Half of each end of a transfer cart is closed by this cover, and a warning lamp with sounder shines and sounds through it. Take the cart's centre line and the floor as datum.

The other half's cover stops 1 short of the centre line. The cart's side is at 1,250, and the side panels end just behind this cover. The frame's lower edge is at 345, and 40 must stay free above the floor. Six M6 threads are ready at 9, 620 and 1,226 from the centre line, at heights 72 and 322.

The lamp is 52 across, centred at 230 and 192 high, with its front 8 behind the cover. People walking beside the cart's end must see it. Fitters remove the cover for service. We need 80 a year.

A flat sheet does the job: 3 mm S235, laser cut, 1,249 wide, from 50 to 343 high. It starts 1 past the centre line, which leaves a gap of 2 to the other cover, and it reaches out to the cart's side, so it hides the side panel's edge.

The six holes are 7.5 for M6 screws, so the cover still fits when the welded frame is a little out.

The window is 86 wide and 80 high, with corners of 8. The lamp's front lies 11 behind the outer face, so from its middle light leaves up to atan(43 / 11) = 76 degrees to each side. The window's middle is 9 lower than the lamp's; 5 still remain above the lens. The opening also lets the sound out.

The model, in CadQuery:

```python
"""Alarm cover."""

import cadquery as cq

WIDTH, DECK_TOP, CLEARANCE = 2500, 500, 50
MAT_T = 5
DECK_T = 10
PLATE_TOP = DECK_TOP - MAT_T
FRAME_TOP = PLATE_TOP - DECK_T
CHANNEL_H = 140
FRAME_LOW = FRAME_TOP - CHANNEL_H
SKIRT_T, SKIRT_GAP = 3, 2
SKIRT_TOP = FRAME_LOW - SKIRT_GAP
TUBE = 40
RIVET_HEAD = (9.9, 0.6)
SILL_Z, TOP_SCREW_Z, SEAM_SCREW, SKIRT_HOLE = 72, 322, 9, 7.5
POST_X = WIDTH / 2 - SKIRT_T - RIVET_HEAD[1] - TUBE / 2
END_POST_X = 620
END_SILL_SCREWS = (-END_POST_X, -SEAM_SCREW, SEAM_SCREW, END_POST_X)
END_SCREW_XS = (-POST_X, *END_SILL_SCREWS, POST_X)
WINDOW_R = 8
ALARM_WINDOW = (230, 183, 86, 80)

start = SKIRT_GAP / 2
end = WIDTH / 2
screws = [(y, z) for y in END_SCREW_XS if start < y < end for z in (SILL_Z, TOP_SCREW_Z)]

y, z, w, h = ALARM_WINDOW
window = (
    cq.Workplane("XY", origin=(y, z, 0))
    .rect(w, h)
    .extrude(SKIRT_T)
    .edges("|Z")
    .fillet(WINDOW_R)
)
holes = cq.Workplane("XY").pushPoints(screws).circle(SKIRT_HOLE / 2).extrude(SKIRT_T)

sheet = (
    cq.Workplane("XY", origin=(start, CLEARANCE, 0))
    .box(end - start, SKIRT_TOP - CLEARANCE, SKIRT_T, centered=False)
    .cut(holes)
    .cut(window)
)

result = sheet
```
